A removable steel panel with switches and a charging socket closes the tail of a firefighting robot. Please design the seal between panel and hull; 120 a year.

From the panel's centre: the panel is 210 × 112 with 5 mm corners. The hull's opening is 170 × 76 with 6 mm corners. Fourteen M4 screws pass through the panel into threads cut right through the hull's 4 mm wall, and are set in thread locker. Ten stand at x 0, ±48 and ±96 on the rows y ±48; four stand at x ±96, y ±16. Tightened, the faces are 2.0 apart.

It must keep out hose jets and powder (IP65), stand sun, frost and warmth from a fire, and survive the panel being taken off for fuse changes.

The joint is flat and the screws are close together, so a flat frame cut from sheet seals it without a groove in either part.

EPDM stands weather, water and heat, and springs back after the panel has been off. The sheet is 2.5 thick. In the 2.0 gap it is squeezed by a fifth, enough to follow slightly uneven painted steel. Solid rubber keeps its volume, so it bulges by 2 to 2.5 mm at the panel's edge and into the opening, which does no harm.

The frame matches the panel's outline and the hull's opening. That leaves a land 20 wide at the ends and 18 along the sides. Inside the screws, 10 to 11 mm from their centres to the opening, the rubber is unbroken, so water that creeps between the faces as far as a screw still meets a seal. Water that creeps on along a thread does not: it comes out inside the hull, behind the rubber. Only the thread locker stops it there, so clean the threads and put on fresh locker each time the panel has been off.

The fourteen holes are 4.5, so the M4 screws don't drag the rubber as they turn. They also hold the frame in place during fitting.

The model, in CadQuery:

```python
"""Panel gasket."""

import cadquery as cq

RUBBER_T = 2.5
PANEL = (210, 112)
PANEL_OPENING = (170, 76)
PANEL_ROWS = (96, 48)
PANEL_SCREWS = [(k * PANEL_ROWS[0] / 2, s * PANEL_ROWS[1]) for k in range(-2, 3) for s in (-1, 1)] + [(k * PANEL_ROWS[0], s * PANEL_ROWS[1] / 3) for k in (-1, 1) for s in (-1, 1)]

opening = cq.Workplane("XY").rect(*PANEL_OPENING).extrude(RUBBER_T).edges("|Z").fillet(6)

result = (
    cq.Workplane("XY")
    .rect(*PANEL)
    .extrude(RUBBER_T)
    .edges("|Z")
    .fillet(5)
    .cut(opening)
    .faces(">Z")
    .workplane(origin=(0, 0, 0))
    .pushPoints(PANEL_SCREWS)
    .hole(4.5)
)
```
